Please design the member that joins a rotor pod to the folding root of an aircraft's arm. Measure x outward from the arm's origin.

The root's socket has a bore of 75.4 mm, from its floor at x = 130 to its mouth at x = 265. M8 screws enter it from above and below at x = 155 and 205. The pod's socket has the same bore, with its mouth at x = 780 and its floor at x = 846; a vertical 12 mm spacer tube crosses it at x = 815. Two 18 mm motor leads and a thin lamp lead run through the member in waves, so it needs at least 65 mm of clear bore.

The pod lifts up to 1500 N at x = 940. Its two-blade rotors hover at 1960 rpm, and the arm's twisting resonance must stay clear of the blades' passing. It flies outdoors. 80 a year.

Two blades at 1960 rpm pass at 65 Hz, and that sets the wall, not strength. A tube of 75 × 1.5 mm puts the twisting resonance at an estimated 43 to 53 Hz, below the hover. A 3 mm wall would be 1.9 times as stiff and could raise the resonance by up to 1.37 times, right into the blades' passing. A vibration test has to confirm this.

The thin wall needs a strong alloy, so I take 7075-T6. At the outer root screws, counting the tube alone and less its holes, the stress is 1500 × 735 / 5270 = 209 MPa. That is under half the yield.

The outside diameter leaves 0.2 mm all round in each socket for adhesive. The tube is sawn to 716 mm, so it reaches both socket floors. It is cross-drilled 9 mm at the two root screws and 12.1 mm for the spacer. The 72 mm bore leaves the leads room to wave. Bare 7075 corrodes outdoors, so the tube is anodised black, inside and out, once it is drilled. Adhesive holds poorly on the sealed film, so the outside is abraded and degreased where it enters the sockets, just before bonding.

The part in FreeCAD (millimetres):

```python
"""Arm tube."""

import FreeCAD as App
import Part
from FreeCAD import Vector

CLEAR = {3: 3.4, 4: 4.5, 5: 5.5, 6: 6.6, 8: 9, 10: 11}  # clearance holes, ISO 273 medium
CRUSH_HOLE = 12.1
ARM_REACH = 940
ARM_D = 75
ARM_WALL = 1.5
SLEEVE_END = 265
SOCKET_DEPTH = 135
SLEEVE_BOLT_X = (155, 205)
NECK_END = -160
NECK_SOCKET = 66
NECK_BOLT_X = -125
ARM_TUBE = (SLEEVE_END - SOCKET_DEPTH, ARM_REACH + NECK_END + NECK_SOCKET)


def drilled(places, diameter, depth):
    """Holes of this depth, each running down its place's z."""
    return [Part.makeCylinder(diameter / 2, depth, place, Vector(0, 0, -1)) for place in places]


TUBE_BOLT_X, TUBE_HOLES = (*SLEEVE_BOLT_X, ARM_REACH + NECK_BOLT_X), (CLEAR[8], CLEAR[8], CRUSH_HOLE)

start, length = Vector(ARM_TUBE[0], 0, 0), ARM_TUBE[1] - ARM_TUBE[0]
tube = Part.makeCylinder(ARM_D / 2, length, start, Vector(1, 0, 0))
tube = tube.cut(Part.makeCylinder(ARM_D / 2 - ARM_WALL, length, start, Vector(1, 0, 0)))
tube.rotate(Vector(0, 0, 0), Vector(1, 0, 0), 90)  # turns the seam to the side, clear of the holes
for x, diameter in zip(TUBE_BOLT_X, TUBE_HOLES):
    # 1 mm beyond the tube at each end
    tube = tube.cut(drilled([Vector(x, 0, ARM_D / 2 + 1)], diameter, ARM_D + 2)[0])

result = tube
Part.show(result)
```
